- Free-running rear wheel of a small floor toy; two per toy, 200,000 a year.
- Datum: the wheel's axis, at its middle.
- The floor lies 7.0 below the axis.
- A fixed steel pin, 2.0 in diameter, carries the wheel.
- Lugs stand on both sides, 4.5 apart at the axis. Above, the wheel dips into a floor slot 4.4 wide and 14.8 long, and a rib crosses 8.5 above the axis.
- Load about 0.7 N; speed about 250 rpm at 0.18 m/s.
- Household dust; no one will oil it.

With the axis 7 mm up, the wheel is 14 in diameter. Polypropylene runs dry on a steel pin at this load, and one moulding makes tread, web and bearing.

The bore is 2.15, which leaves 0.15 of play on the pin. The hub is 3.9 wide and the rim 3.6, so the small hub touches the lugs first and the rim does not rub. That leaves about 0.6 of side play between the lugs.

The tread is crowned: 14.0 in the middle and falling away to both sides. The mould parts on that crown, so both flanks draw freely. A web of 1.4 joins hub and rim and keeps the walls thin enough to cool evenly.

The part in OpenSCAD (millimetres):

```openscad
// Rear wheel. About its axis, with its middle at z = 0.

$fn = 96;

RUN_D = 2.15;
REAR_D = 14;
REAR_W = 4;

// A shaft's bore on the Z axis, right through, with a lead-in at its mouth.
module hub_bore(d, mouth, end) {
    r = d / 2;
    rotate_extrude()
        polygon([
            [0, mouth - 1], [r + 0.3, mouth - 1], [r + 0.3, mouth],
            [r, mouth + 0.4], [r, end + 1], [0, end + 1]
        ]);
}

r = REAR_D / 2;
w = REAR_W / 2;
side = [
    [0, w - 0.05], [2.3, w - 0.05], [2.4, 0.7], [r - 1.6, 0.7],
    [r - 1.5, w - 0.2], [r - 0.6, w - 0.2], [r - 0.1, w - 0.8]
];

difference() {
    rotate_extrude()
        polygon(concat(
            side,
            [[r, 0]],
            [for (i = [len(side) - 1 : -1 : 0]) [side[i][0], -side[i][1]]]
        ));
    hub_bore(RUN_D, 0.05 - w, w);
}
```
